- Bottom plate of a four-rotor survey drone. It ties the port and starboard arm hinges together and closes the middle of the body.
- Datum: plate centre, x to starboard, y to the nose, mm.
- Hinge feet, 11 mm across with M4 threads, stand on it at (±72.5, ±55) and (±100, 0).
- Body shells have M3 inserts at (±66, ±76) and (±16, ±104); side panels at (±101, ±47).
- Four lock knobs, 21 mm across, are passed down through it at (±93.5, ±25.4).
- The body's flat underside is 220 wide up to y ±56 and narrows evenly to 92 at y ±127. Stand no more than 2 mm past it.
- At full throttle the hinges pull outward with 360 N a side.
- Rain that reaches the bay above must get out.
- 40 a year.

Everything this plate meets is flat, so it is laser-cut from 2 mm 6061 sheet, with no forming and no tool. The outline is an octagon, 220 x 228 mm, that follows the body's underside.

Three windows of 104 x 26 mm let water fall straight out and save 3 x 104 x 26 x 2 mm³, about 44 g. The 10 mm bars between them still join the two sides. The weakest fully loaded section runs through the windows and two screw holes: 143 x 2 = 286 mm², so 360 N gives 1.3 MPa.

The knob holes are 24 mm, which leaves 1.5 mm round each knob as the hinge is lowered into place. Screw holes are 4.5 mm for M4 and 3.4 mm for M3, enough play to line up four separate body pieces.

The model, in build123d:

```python
"""Belly plate."""

from math import cos, radians, sin
from build123d import *

M3_CLEAR = 3.4
M4_CLEAR = 4.5
BELLY_T = 2
BELLY_EDGE = [(58, -114), (110, -56), (110, 56), (58, 114)]
BELLY_WINDOWS = [(0, y, 104, 26) for y in (-36, 0, 36)]
KNOB_HOLE = 24
WING_BELLY_SCREW = (101, 47)
BELLY_SCREWS = [(66, 76), (16, 104)]
PIVOT_X = 110
PIVOT_Y = 40
ARM_ANGLE = 48
CORNERS = [(-1, 1), (1, 1), (1, -1), (-1, -1)]  # front left, front right, rear right, rear left
LOCK_R = 22
LOCK_BIAS = 0.4
LOCK_AT = (PIVOT_X - LOCK_R * sin(radians(ARM_ANGLE + LOCK_BIAS)), PIVOT_Y - LOCK_R * cos(radians(ARM_ANGLE + LOCK_BIAS)))
HINGE_FEET = [(72.5, -55), (100, 0), (72.5, 55)]
CUT = Mode.SUBTRACT


def both(points):
    """Points on the starboard side, and their mirror images."""
    return [(side * x, *rest) for x, *rest in points for side in (-1, 1)]


def four(x, y):
    return [(sx * x, sy * y) for sx, sy in CORNERS]


def about_y(half):
    """A closed outline from its starboard half."""
    return [*half, *[(-x, y) for x, y in reversed(half)]]


def polygon(points, plane=Plane.XY, inset=0):
    with BuildSketch(plane) as sketch:
        with BuildLine():
            Polyline(*points, close=True)
        make_face()
        if inset:
            offset(amount=-inset, kind=Kind.INTERSECTION)
    return sketch.sketch


def windows(rows, radius=6):
    for x, y, width, length in rows:
        with Locations((x, y)):
            RectangleRounded(width, length, radius, mode=CUT)


def circles(points, d, mode=CUT):
    with Locations(*points):
        Circle(d / 2, mode=mode)


BELLY_HOLES = [p for x, y in BELLY_SCREWS for p in four(x, y)] + four(*WING_BELLY_SCREW)

with BuildPart() as part:
    with BuildSketch():
        add(polygon(about_y(BELLY_EDGE)))
        fillet(vertices(), 3)
        windows(BELLY_WINDOWS)
        circles(four(*LOCK_AT), KNOB_HOLE)
        circles(BELLY_HOLES, M3_CLEAR)
        circles(both(HINGE_FEET), M4_CLEAR)
    extrude(amount=BELLY_T)

result = part.part
```
